Fingers can be drawn in where a conveyor's last driven roller turns toward the fixed end stop. Something must fill that gap.

- Roller: 50.8 mm across; its tube is 1,037 mm long.
- End stop: a flat stainless face, parallel to the roller, 46.5 mm from its axis. It reaches from 15 mm below the axis to well above it, and the guard is fixed to it.
- At one end a guard plate stands 4 mm inside the end of the roller's tube. The other end is free as far as the tube reaches.
- EN 619: along the roller's tube no opening over 5 mm may remain. The roller must never touch.
- Cartons slide over the roller's top and must not catch.
- Load: a hand pressing down.
- Wiped wet; 120 a year.

Between roller and stop are 46.5 − 25.4 = 21.1 mm. A flat strip 17.1 mm wide leaves 4 mm, under the limit with room for a roller that runs slightly out of true.

The strip's underside lies level with the roller's axis, where the roller comes closest. Higher up the gap would widen as the roller curves away; across the strip's 3.04 mm thickness it grows only to 4.2 mm, or 4.5 mm with the top edge broken. Its top is also 22 mm below the cartons, so nothing catches.

It is 1,032 mm long: 1 mm short of the guard plate at one end, and level with the end of the roller's tube at the other.

I laser cut it from 304 sheet, like the stop it is welded to. Short stitches are enough for a hand's weight, and keep the long thin strip from warping into the roller.

Laser cutting leaves sharp edges, and the roller pulls fingers down onto the long free one. So before welding, every edge but those against the stop is broken by 0.3 mm; the gap at its narrowest stays 4 mm.

CAD program (CadQuery, mm):

```python
"""Nip guard. Stitch welded to the end stop, 20 every 150; keeps fingers out of the gap behind the last roller.
The origin lies on the floor under the conveyor's middle; X points toward the end stop, Z up"""

import cadquery as cq

STOUT = 3.04
BED_L = 1380
BED_Y = 595
RAIL_Y = 545
COVER_TOP = 100
ROLLERS = 18
ROLLER_D = 50.8
ROLLER_TOP = 800
CHAIN_PITCH = 9.525
ROLLER_PITCH = 8 * CHAIN_PITCH
AXLE_Z = ROLLER_TOP - ROLLER_D / 2
ROLLER_X = [(k - (ROLLERS - 1) / 2) * ROLLER_PITCH for k in range(ROLLERS)]
CAP_L = 7
STOP_X = BED_L / 2 + 4.2
NIP = 4
EDGE_BREAK = 0.3  # on cut edges that a hand meets


def block(x, y, z):
    """A box between limits."""
    return (
        cq.Workplane("XY")
        .box(x[1] - x[0], y[1] - y[0], z[1] - z[0], centered=False)
        .translate((x[0], y[0], z[0]))
    )


strip = block(
    (ROLLER_X[-1] + ROLLER_D / 2 + NIP, STOP_X),
    (COVER_TOP - BED_Y + 1, RAIL_Y - CAP_L),
    (AXLE_Z, AXLE_Z + STOUT),
)
strip = strip.edges("not >X").chamfer(EDGE_BREAK)  # all but the four against the end stop

result = strip
```
